- Body of a small fanless motor: holds the stator, joins both end shields and sheds about 30 W in intermittent duty.
- Datum: rear face of the front shield, z rearward. The rear shield's face lies at z = 71.
- Front shield's spigot: 68.96, 7 long, O-ring at z = 2.5 to 4.5.
- Rear shield's spigot: 69.96, 4 long, O-ring at z = 68 to 70.
- Stator: 69.96 across, 32 long; its front must sit at z = 21 to face the rotor. It comes in from the rear and must resist the motor's torque, 0.2 N m rated.
- Four M4 screws inside draw the shields together.
- A mounting face lies 41 below the axis.
- Ink mist and oily wash-up fluid; IP54.
- 300 a year.

Two bores do the locating. The front 21 mm is bored 69, the rest 70, and the 0.5 mm step between them stops the stator exactly in front of the rotor, so no fixture is needed while its bond cures. The bond alone carries the torque, which is small.

Both shields plug straight into these bores. I turn outside and bores in one chucking, so that both bearings end up on one axis, then face the parted end to 71. The mouths have 0.5 mm chamfers, which keep the O-rings from being cut as the spigots enter.

The outside is 75, for a wall of 2.5 to 3 mm that stays round in the chuck and keeps 3.5 mm above the mounting face. Stainless 304 conducts heat poorly, but through so thin a wall that hardly counts, and it withstands wash-up without paint. Thick-walled tube saves boring out solid bar.

The part in build123d (millimetres):

```python
"""Motor tube."""

from build123d import *

LEAD_IN = 0.5
MOUTH = 0.2
BLOCK_L, MIDDLE_L, PLATE_T = 48, 56, 13
X_PLATE = BLOCK_L + MIDDLE_L
MOTOR_D = 75
TUBE_L = 71
X_TUBE = X_PLATE + PLATE_T
STATOR_D = 70
X_STACK = 138
TUBE_BORE = 69


def section(outside, bore=()):
    """Half section of a turned piece. Corners are (diameter, z), with a chamfer as a third size, or a radius if that is negative."""
    corners = [*outside, *reversed(bore or [(0, outside[0][1]), (0, outside[-1][1])])]
    with BuildSketch(Plane.XZ) as half:
        with BuildLine():
            Polyline([(d / 2, z) for d, z, *_ in corners], close=True)
        make_face()
        for d, z, size in (c for c in corners if len(c) == 3):
            corner = half.vertices().sort_by_distance((d / 2, z, 0))[0]
            chamfer(corner, size) if size > 0 else fillet(corner, -size)
    return half.sketch


TUBE_OUTSIDE = [(MOTOR_D, 0, MOUTH), (MOTOR_D, TUBE_L, MOUTH)]
TUBE_INSIDE = [(TUBE_BORE, 0, LEAD_IN), (TUBE_BORE, X_STACK - X_TUBE), (STATOR_D, X_STACK - X_TUBE), (STATOR_D, TUBE_L, LEAD_IN)]

with BuildPart() as tube:
    revolve(section(TUBE_OUTSIDE, TUBE_INSIDE), Axis.Z)

result = tube.part
```
